Insulate one end of a servo motor's stator and shape the coils' end turns.

- Datum: the stack's end face and the motor axis.
- Stack: 12 teeth, 14 mm wide, at 30°; bore 90 mm. Film liners beside the teeth stand 2.5 mm out of the slots.
- Coils: 1.4 mm wire wound tightly on each tooth, between 48.5 and 62.7 mm from the axis, rising to 15.4 mm above the face. The first lead rises beside the tooth, its near face 7.3 mm from the tooth's centre line, at 47.2 mm from the axis.
- Rotor: 88.6 mm across, turning inside.
- Room in the shields: 133.8 mm across at the face, 133.1 mm across 16 mm above it.
- On the rear end, a ring with the winding's connections rests on this part.
- 600 V supply, winding up to 155 °C, then resin impregnation.
- 20,000 a year.

Live wire pulled tight over a hot tooth end needs a stiff insulator, so it is injection moulded in PPS with 40% glass.

Each tooth gets a half-round saddle of 7 mm radius. It is as wide as the tooth, so the liners pass beside it, and its crown lies 9.8 mm up, where the first layer turns over. The saddles are hollow from below to keep the walls near 1.7 mm.

An inner cheek, 1.7 mm thick, starts 45.9 mm from the axis and keeps the end turns out of the bore. It is 13.8 mm wide, so the first lead can rise beside it. A 133 mm outer wall keeps the wire off the shield. Cheeks and wall are 16 mm high, just above the coils, and carry the connection ring. They lean by 0.6° to leave the mould, which parts at the flat back.

CAD program (FreeCAD, mm):

```python
"""End insulator."""

import FreeCAD as App
import Part
from FreeCAD import Vector
from math import radians, sqrt, tan

DRAFT = 1.5
TEETH, FIRST_TOOTH = 12, 105
TOOTH_W = 14
LINER_T = 0.25
LINER_CUFF = 2.5
LINER_PLAY = 0.02
LINED = LINER_PLAY + LINER_T
INSULATOR_OD, INSULATOR_H, INSULATOR_WALL, DRAFT_PLASTIC = 133, 16, 1.7, 0.6
COIL_CHEEK, CHEEK_W = 47.6, 13.8  # the face that keeps the end turns out of the bore


def slope(length, angle):
    return length * tan(radians(angle))


def profile(corners):
    """A half section (radius, z) to revolve about z."""
    points = [Vector(x, 0, z) for x, z in corners]
    return Part.Face(Part.makePolygon(points + points[:1]))


def rounded_rectangle(x, length, width, radius, z):
    """A wire centred on (x, 0) at height z."""
    a, b = length / 2, width / 2
    c = radius * (1 - sqrt(0.5))  # from the sharp corner to the middle of the arc

    def line(x1, y1, x2, y2):
        return Part.LineSegment(Vector(x + x1, y1, z), Vector(x + x2, y2, z)).toShape()

    def arc(x1, y1, x2, y2, x3, y3):
        return Part.Arc(Vector(x + x1, y1, z), Vector(x + x2, y2, z), Vector(x + x3, y3, z)).toShape()

    return Part.Wire([
        line(-a + radius, -b, a - radius, -b),
        arc(a - radius, -b, a - c, -b + c, a, -b + radius),
        line(a, -b + radius, a, b - radius),
        arc(a, b - radius, a - c, b - c, a - radius, b),
        line(a - radius, b, -a + radius, b),
        arc(-a + radius, b, -a + c, b - c, -a, b - radius),
        line(-a, b - radius, -a, -b + radius),
        arc(-a, -b + radius, -a + c, -b + c, -a + radius, -b),
    ])


def saddle(inset, start, end):
    """The half-round that a coil's end turns lie on, or what lies inset within it."""
    radius, rise = TOOTH_W / 2 - inset, LINER_CUFF + LINED
    foot_1, foot_2 = Vector(start, -radius, 0), Vector(start, radius, 0)
    side_1, side_2 = Vector(start, -radius, rise), Vector(start, radius, rise)
    wire = Part.Wire([
        Part.LineSegment(foot_1, foot_2).toShape(),
        Part.LineSegment(foot_2, side_2).toShape(),
        Part.Arc(side_2, Vector(start, 0, rise + radius), side_1).toShape(),
        Part.LineSegment(side_1, foot_1).toShape(),
    ])
    return Part.Face(wire).extrude(Vector(end - start, 0, 0))


def tooth_cap():
    """The part of an end insulator that covers one tooth: the saddle and the inner cheek."""
    x, inset = COIL_CHEEK - INSULATOR_WALL / 2, slope(INSULATOR_H, DRAFT_PLASTIC)
    cheek = Part.makeLoft([
        rounded_rectangle(x, INSULATOR_WALL, CHEEK_W, 0.5, 0),
        rounded_rectangle(x, INSULATOR_WALL - 2 * inset, CHEEK_W - 2 * inset, 0.5 - inset, INSULATOR_H),
    ], True, True)
    return saddle(0, COIL_CHEEK - 1, INSULATOR_OD / 2 - 1).fuse(cheek)


def saddle_hollow():
    start, end = COIL_CHEEK + 0.2, INSULATOR_OD / 2 - INSULATOR_WALL - 0.4
    inset = slope(INSULATOR_H, DRAFT)
    # the end faces lean towards each other going up
    wedge = profile([(start, 0), (end, 0), (end - inset, INSULATOR_H), (start + inset, INSULATOR_H)])
    wedge.translate(Vector(0, -TOOTH_W / 2, 0))
    return saddle(INSULATOR_WALL, start, end).common(wedge.extrude(Vector(0, TOOTH_W, 0)))


outer, inner, lean = INSULATOR_OD / 2, INSULATOR_OD / 2 - INSULATOR_WALL, slope(INSULATOR_H, DRAFT_PLASTIC)
insulator = profile(
    [(inner, 0), (outer, 0), (outer - lean, INSULATOR_H), (inner + lean, INSULATOR_H)]
).revolve(Vector(0, 0, 0), Vector(0, 0, 1), 360)

cap, hollow = tooth_cap(), saddle_hollow()
angles = [FIRST_TOOTH + i * 360 / TEETH for i in range(TEETH)]
insulator = insulator.multiFuse([cap.rotated(Vector(0, 0, 0), Vector(0, 0, 1), angle) for angle in angles])
insulator = insulator.cut([hollow.rotated(Vector(0, 0, 0), Vector(0, 0, 1), angle) for angle in angles])

result = insulator.removeSplitter()
Part.show(result)
```
